Two of these, one on each side, lead a pull-out steam-iron valve into its well when the user pushes it in blind, so 600,000 are needed a year. Measured from the tank-side face of the valve's flange and from the valve's axis, the flange is 1.5 mm thick and has a notch 5.7 mm high, running 1.2 mm past its far face, whose bottom lies 11.2 mm out, and a cap closes the notch 12.9 mm out. Behind the flange a selector wheel of 12 mm radius, which the clip must clear, turns about an upright pivot on the axis, 9 mm from the tank-side face. Below the flange, two fins 1.3 mm thick at a 4 mm pitch, centred like the notch 1.5 mm above the axis, slope from 10 mm out at the face to 8.1 mm at 7.2 mm depth and 6.5 mm at 9.3 mm; the well narrows from 13 mm out at the face to 9 mm at 9.3 mm depth, its wall may push with a few tenths of a newton, and it reaches 70 °C.

The clip needs springy arms and a grip without glue, which points to acetal, injection moulded. The mould opens across the arms, so the gap between them and the slot in the foot need no slide.

The foot sits astride the flange's edge. Its slot is 1.42 mm wide on a 1.5 mm flange, so it squeezes by 0.08 mm, and the cap keeps it from backing out.

Two arms, 1 by 1 mm, run outside the fins at the same 4 mm pitch and hook inward at their tips, so that they slide down the funnel instead of catching. They root with their whole section in the foot's heel. About 0.4 mm of bending brings the tips onto the fins. Over the 7.9 mm from heel to tip that strains the root by 1.5 × 1 × 0.4 / 7.9² = 1.0 %, which acetal takes repeatedly.

CAD program (CadQuery, mm):

```python
"""Guide clip. X runs into the well, and the flange's tank-side face lies at x = 9.
Y counts from the valve's axis, z from the middle of the notch, 1.5 above that axis."""

import math

import cadquery as cq

PLAY, SNUG = 0.3, 0.1  # in a running fit, and in a seat
GRIP = 0.08  # a tight seat's interference
FLANGE_X = 7.5
FLANGE_T = 1.5
FLOOR_X = FLANGE_X + FLANGE_T
HOOD_Y = 12.8
ARM_T = 1
ARM_PITCH = 4
FOOT_X, FOOT_Y, FOOT_H, HEEL_X, TOE = 6.4, 11.2, 5.6, 10.4, 1.1
ARM_ROOT, ARM_KNEE, ARM_TIP = (FLOOR_X, FOOT_Y), (16.3, 9.2), (18.3, 7)  # (x, y)

# The arm's middle runs straight from root to knee, then bends tangentially to its hooked tip
leg = math.atan2(ARM_KNEE[1] - ARM_ROOT[1], ARM_KNEE[0] - ARM_ROOT[0])
chord = math.atan2(ARM_TIP[1] - ARM_KNEE[1], ARM_TIP[0] - ARM_KNEE[0])
tip = 2 * chord - leg
bend_r = math.dist(ARM_KNEE, ARM_TIP) / (2 * math.sin(leg - chord))
bend_x = ARM_KNEE[0] + bend_r * math.sin(leg)
bend_y = ARM_KNEE[1] - bend_r * math.cos(leg)


def on_bend(radius, heading):
    """The point of the bend, at a radius, where the arm has a heading."""
    return bend_x - radius * math.sin(heading), bend_y + radius * math.cos(heading)


front, back, toe = FLANGE_X + GRIP / 2, FLOOR_X - GRIP / 2, FOOT_Y - TOE
outer, inner = bend_r + ARM_T / 2, bend_r - ARM_T / 2
start_x = FLOOR_X + PLAY
start_y = FOOT_Y + PLAY * math.tan(leg)
start_h = ARM_T / math.cos(leg)

# arms that lead into the iron's well
arm = (
    cq.Workplane("XY")
    .moveTo(start_x, start_y + start_h / 2)
    .lineTo(*on_bend(outer, leg))
    .threePointArc(on_bend(outer, chord), on_bend(outer, tip))
    .lineTo(*on_bend(inner, tip))
    .threePointArc(on_bend(inner, chord), on_bend(inner, leg))
    .lineTo(start_x, start_y - start_h / 2)
    .close()
    .extrude(ARM_T / 2, both=True)
)

# the foot is pressed astride the flange, under the cap's tab; its heel takes the arms whole,
# and its front toe is bevelled to clear the selector wheel
foot = (
    cq.Workplane("XY")
    .polyline([
        (FOOT_X, FOOT_Y - TOE / 2), (front - PLAY, toe), (front, toe + SNUG), (front, FOOT_Y),
        (back, FOOT_Y), (back, toe), (HEEL_X, toe), (HEEL_X, FOOT_Y + PLAY),
        (back + PLAY, HOOD_Y + SNUG / 2), (FOOT_X, HOOD_Y + SNUG / 2),
    ])
    .close()
    .extrude(FOOT_H / 2, both=True)
)

clip = (
    foot
    .union(arm.translate((0, 0, -ARM_PITCH / 2)))
    .union(arm.translate((0, 0, ARM_PITCH / 2)))
)

result = clip
```
